- Operator's panel of a machine console, leaning back 15° from upright.
- Datum: 0.5 below the middle of its lower edge, on the front face. It fits between side walls 356 apart and under a curved roof whose inner radius of 223 is centred 115 above the datum.
- A touch screen of 1 kg: bezel 222 x 160, opening 200 x 140, four M4 screws from behind at ±105 and ±60 from its centre.
- One emergency stop with a 40 mm head, and four push buttons with 29 mm bezels. All take 22 mm holes and 27 mm nuts behind.
- The emergency stop must be struck without touching another control: 15 clear all round.
- Gloved hands, silicone residue. 40 a year.

The panel is a flat blank of 2 mm DC01, cut by laser with all its openings and welded in along its edges. Its straight sides end about 249 up, where the roof's curve takes over; the top is at 338.

The screen is the largest item, so I place it first, 15 left of centre and 145 up. That frees a column on the right for the emergency stop at (135, 75) and two buttons above it at 145 and 205. The stop's head clears the screen's bezel by 19 and the next button by 35.

The other two buttons sit under the screen at x = -95 and -30, 36 up, with 14 to the bezel.

Button holes are 22.3. Screen screws have 4.5 holes, which leave a strip of under 3 mm beside the opening. The bezel covers it.

The part in OpenSCAD (millimetres):

```openscad
// Console face.

$fn = 96;

SIDES = [-1, 1];  // left, right
CLEAR_M4 = 4.5;  // clearance hole
SHEET = 2;
CONSOLE_W = 360;
FACE_H = 250;
ARCH = 90;
ARCH_R = (pow(CONSOLE_W / 2, 2) + pow(ARCH, 2)) / (2 * ARCH);
SCREEN_AT = [-15, 145];
SCREEN = [200, 140];
SCREEN_SCREWS = [for (s = SIDES, t = SIDES) [s * 105, t * 60]];
CONSOLE_STOP = [135, 75];
CONSOLE_START = [-95, 36];
CONSOLE_KEYS = [[-30, 36], [135, 145], [135, 205]];
BUTTON_D = 22.3;

module holes(points, d) {
    for (p = points)
        translate(p) circle(d = d);
}

// The outline of the console's head, from low up.
module arched(low, drop = 0) {
    intersection() {
        translate([0, FACE_H + ARCH - ARCH_R])
            circle(ARCH_R - drop, $fn = 720);
        translate([-CONSOLE_W / 2 + drop, low])
            square([CONSOLE_W - 2 * drop, FACE_H + ARCH - low]);
    }
}

translate([0, 0, -SHEET])
    linear_extrude(SHEET)
        difference() {
            arched(0.5, SHEET);
            translate(SCREEN_AT) {
                square(SCREEN, center = true);
                holes(SCREEN_SCREWS, CLEAR_M4);
            }
            holes(concat([CONSOLE_STOP, CONSOLE_START], CONSOLE_KEYS), BUTTON_D);
        }
```
